Design the floor of a three-wheeled indoor robot. It joins wheels, batteries and column, and its weight is welcome, as the robot is tall. Datum: the column axis, front at −y.

- Wheels: steering axes at radius 178, at −30°, 90° and 210°. A tyre sweeps 52 mm round its axis at plate level and reaches 240 mm from the middle; stay inside that.
- Wheel stands: M4 screws from below, 20 mm inward and 14 mm outward of each steering axis, 62 mm to either side.
- Batteries: three, 181 × 77 mm, 5.4 kg, centred at radius 121.5, opposite the wheels, long side across the radius. Each strap is 26 mm wide and 1.5 thick, with M4 screws 48 mm inward and outward of the battery's centre.
- Column: M8 bolts at x = ±49, y = 0; M4 screws from below at x = ±38, y = 26.5.

Twenty a year.

Everything here lies in one plane, so a laser-cut sheet does it. Steel suits: weight at this height steadies the robot, and 6 mm gives the straps' M4 screws a thread in the plate itself, with no nuts below it. Powder coat protects it.

The disc is Ø454, inside the wheels' reach. Each wheel gets a notch with a 56 mm radius round its steering axis, 4 mm clear of the tyre's sweep and open to the rim.

A 130 × 57 window under each battery leaves a ledge all round for its case. A second window lies outside each battery, with a 28 mm wide tongue left in it for the strap's outer foot.

Stand and column holes are clearance holes: 4.5 mm for M4, 9 mm for M8. A row of 17 holes of 4.5 mm follows the rim by each battery.

The model, in CadQuery:

```python
"""Base plate."""

import math
import cadquery as cq

CLEAR = {2: 2.2, 2.5: 2.9, 3: 3.4, 4: 4.5, 5: 5.5, 6: 6.6, 8: 9}
BASE_D = 454
BASE_T = 6
NOTCH_W = 112
WINDOW_W, WINDOW_FROM, WINDOW_R, RIM_HOLES_R, RIM_HOLES, RIM_HOLE_STEP = 150, 166, 203, 213, 17, 2.5
BATTERY_R = 121.5
BATTERY_WINDOW = (130, 57, 8)  # under each battery
STRAP_W = 26
STRAP_SCREW = 48
STEER_R = 178
UNITS = {"left": -30, "rear": 90, "right": 210}
STAND_T = 8
STAND_SCREWS = (-20, 14)
COLUMN = 45
ANGLE_HOLE = 26.5
FOOT_PLATE = (106, 225, 8)
FOOT_SCREW = 38
STAND_Y = (NOTCH_W + STAND_T) / 2 + 2


def pair(v):
    return (-v, v)


def turned(points, angles):
    """The points, repeated at each angle about the plate's centre."""
    places = []
    for angle in angles:
        c, s = math.cos(math.radians(angle)), math.sin(math.radians(angle))
        places += [(x * c - y * s, x * s + y * c) for x, y in points]
    return places


LOBES = (0, 120, 240)  # a battery stands on each, toward its -y
ANGLE_X, FOOT_Y = COLUMN / 2 + ANGLE_HOLE, (COLUMN + FOOT_PLATE[2]) / 2

window = (
    cq.Workplane("XY")
    .circle(WINDOW_R)
    .extrude(BASE_T)
    .intersect(
        cq.Workplane("XY").center(0, -WINDOW_FROM - WINDOW_R / 2).rect(WINDOW_W, WINDOW_R).extrude(BASE_T)
    )
    # tongue for the strap's foot
    .cut(cq.Workplane("XY").center(0, -WINDOW_FROM).rect(STRAP_W + 2, 22).extrude(BASE_T))
    .edges("|Z")
    .fillet(4)
)
battery_window = (
    cq.Workplane("XY")
    .center(0, -BATTERY_R)
    .rect(*BATTERY_WINDOW[:2])
    .extrude(BASE_T)
    .edges("|Z")
    .fillet(BATTERY_WINDOW[2])
)
notch = cq.Workplane("XY").center(STEER_R + NOTCH_W / 2, 0).slot2D(2 * NOTCH_W, NOTCH_W).extrude(BASE_T)

plate = cq.Workplane("XY").circle(BASE_D / 2).extrude(BASE_T)
for angle in UNITS.values():
    plate = plate.cut(notch.rotate((0, 0, 0), (0, 0, 1), angle))
plate = (
    plate.edges("|Z")
    .filter(lambda e: math.hypot(e.Center().x, e.Center().y) > BASE_D / 2 - 1 and abs(e.Center().y) > 1)
    .fillet(6)
)
for angle in LOBES:
    plate = plate.cut(window.rotate((0, 0, 0), (0, 0, 1), angle))
    plate = plate.cut(battery_window.rotate((0, 0, 0), (0, 0, 1), angle))

rim = turned([(0, -RIM_HOLES_R)], [(k - RIM_HOLES // 2) * RIM_HOLE_STEP for k in range(RIM_HOLES)])
stands = [(STEER_R + x, y) for x in STAND_SCREWS for y in pair(STAND_Y)]
straps = [(0, y - BATTERY_R) for y in pair(STRAP_SCREW)]
plate = (
    plate.faces(">Z")
    .workplane(origin=(0, 0, BASE_T))
    .pushPoints(turned(rim, LOBES))
    .hole(CLEAR[4])
    .pushPoints(turned(stands, UNITS.values()))
    .hole(CLEAR[4])
    .pushPoints(turned(straps, LOBES))
    .hole(4)
    .pushPoints([(x, 0) for x in pair(ANGLE_X)])
    .hole(CLEAR[8])
    .pushPoints([(x, FOOT_Y) for x in pair(FOOT_SCREW)])
    .hole(CLEAR[4])
)

result = plate
```
